If the control fails, a robot's shoulder and elbow must run into something solid. This piece sits on a flat machined seat beside each joint and carries a glued polyurethane buffer, 50 by 38 and 36 thick, which strikes a lug on the neighbouring casting. With the joint axis as datum, the buffer's face is radial, at 70° from the seat's reference line; its centre is at radius 238 and 20 mm above the seat. The seat runs round to 105°. A drum of 200 mm radius turns inside it, and the seat ends at about 271. At worst the shoulder drives push at 38 kN m while the loaded arm adds 29 by its weight, which makes 67 kN m, or about 280 kN at the buffer. Dust and coolant reach it. Each robot takes two, so 600 are needed a year.

A solid block suits a blow of 280 kN, so this is C45, milled from a sawn piece. It is an arc 40 mm thick, from radius 208 to 268 and from 70° to 103°. That clears the drum by 8 mm and gives the buffer a face of 60 by 40.

Two 20 mm dowels locate it and take the blow first; an M20 and an M10 screw, both sunk, hold it down. Both dowels lie in the line of the blow, 33 mm apart. With the inner one 26 mm to the side of it, the outer would take nearly all the 280 kN: about 890 MPa in shear on its 314 mm², far more than a soft pin stands. Together their 628 mm² see about 450 MPa, still more than soft pins can be trusted with, so both are hardened pins to ISO 8734, which stand roughly twice that. They are 60 long, half in the block and half in the seat. Pins of 40 would press on the seat's ductile iron at 350 MPa, while its softer grades yield at 250; these press at about 230 on average, though more at the mouths of the holes. The designers of both castings are asked for the same holes in their seats: 20 mm, reamed 30 deep, at radius 242 and 81° and at radius 250 and 88.5°. The dowels may not share the blow evenly, and if they give, the screws come to bear after 0.5 and 1 mm, as their holes are 11 and 22 wide. A crash at full torque with the load on therefore still has to be tested, and the pins checked after any hit.

Corners are rounded by 3 mm. The block also has small M6 and M4 threads.

The part in FreeCAD (millimetres):

```python
"""Stop block."""

import math
import FreeCAD as App
import Part
from FreeCAD import Vector

PITCH = {2.5: 0.45, 3: 0.5, 4: 0.7, 5: 0.8, 6: 1, 8: 1.25, 10: 1.5, 12: 1.75, 16: 2, 20: 2.5}
DRILL_POINT = 140
TAP_RUN_OUT = 2.5


def top(z):
    return App.Placement(Vector(0, 0, z), App.Rotation())


def under(z):
    return App.Placement(Vector(0, 0, z), App.Rotation(Vector(1, 0, 0), 180))


def polar(radius, angle):
    return Vector(radius * math.cos(math.radians(angle)), radius * math.sin(math.radians(angle)), 0)


def from_below(points):
    return [Vector(p.x, -p.y, 0) for p in points]


STOP_DOWEL = (20, 60)  # hardened; half of its length is in the seat
STOP_R = (208, 268)
STOP_ANGLES = (70, 103)
STOP_THICK = 40
STOP_BOLT, STOP_SCREW = polar(238, 96), polar(252, 76)
STOP_DOWELS = [polar(242, 81), polar(250, 88.5)]  # both in the line of the blow: they take it, and the screws only hold the block on
STOP_HOLES = {
    "bolt": dict(plane=top(STOP_THICK), points=[STOP_BOLT], d=22, depth=STOP_THICK + 1, sunk=(34, 21)),
    "screw": dict(plane=top(STOP_THICK), points=[STOP_SCREW], d=11, depth=STOP_THICK + 1, sunk=(18, 11)),
    "gauge": dict(plane=top(STOP_THICK), points=[polar(224, 75), polar(226, 79), polar(228, 83), polar(256, 84)], d=6, depth=12, kind="tap"),
    "rim": dict(plane=top(STOP_THICK), points=[polar(261, a) for a in (80, 86, 91, 101)], d=4, depth=8, kind="tap"),
    "dowels": dict(plane=under(0), points=from_below(STOP_DOWELS), d=STOP_DOWEL[0], depth=STOP_DOWEL[1] / 2, kind="ream")}


def sector(radii, angles):
    inner, outer = radii
    start, end = angles
    middle = (start + end) / 2
    return Part.Face(Part.Wire([
        Part.makeLine(polar(inner, start), polar(outer, start)),
        Part.Arc(polar(outer, start), polar(outer, middle), polar(outer, end)).toShape(),
        Part.makeLine(polar(outer, end), polar(inner, end)),
        Part.Arc(polar(inner, end), polar(inner, middle), polar(inner, start)).toShape()]))


def turned(section):
    """Revolves a half section (radius, height) about the Z axis."""
    points = [Vector(r, 0, z) for r, z in section]
    face = Part.Face(Part.makePolygon(points + points[:1]))
    return face.revolve(Vector(0, 0, 0), Vector(0, 0, 1), 360)


def core_drill(d, depth, kind):
    """Size and full depth of the drill that opens a hole."""
    if kind == "tap":
        return round(d - PITCH[d] + 0.01, 1), depth + TAP_RUN_OUT * PITCH[d]
    if kind == "ream":
        return d - 0.2, depth + 1
    return d, depth


def drill(plane, points, d, depth, kind="drill", sunk=None, point=DRILL_POINT):
    """Tools for a pattern of holes, with their counterbores and drill points."""
    core, deep = core_drill(d, depth, kind)
    full = deep if kind == "ream" else depth
    mouth = [(sunk[0] / 2, 0), (sunk[0] / 2, -sunk[1]), (d / 2, -sunk[1])] if sunk else [(d / 2, 0)]
    step = [(d / 2, -full), (core / 2, -full)]
    tip = [(core / 2, -deep), (0, -deep - core / 2 / math.tan(math.radians(point / 2)))]
    tool = turned(list(dict.fromkeys([(0, 0), *mouth, *step, *tip])))
    return [tool.translated(p).transformed(plane.toMatrix()) for p in points]


block = sector(STOP_R, STOP_ANGLES).extrude(Vector(0, 0, STOP_THICK))
corners = [e for e in block.Edges if e.BoundBox.ZLength > STOP_THICK / 2]
block = block.makeFillet(3, corners)
block = block.cut([tool for holes in STOP_HOLES.values() for tool in drill(**holes)])

result = block
Part.show(result)
```
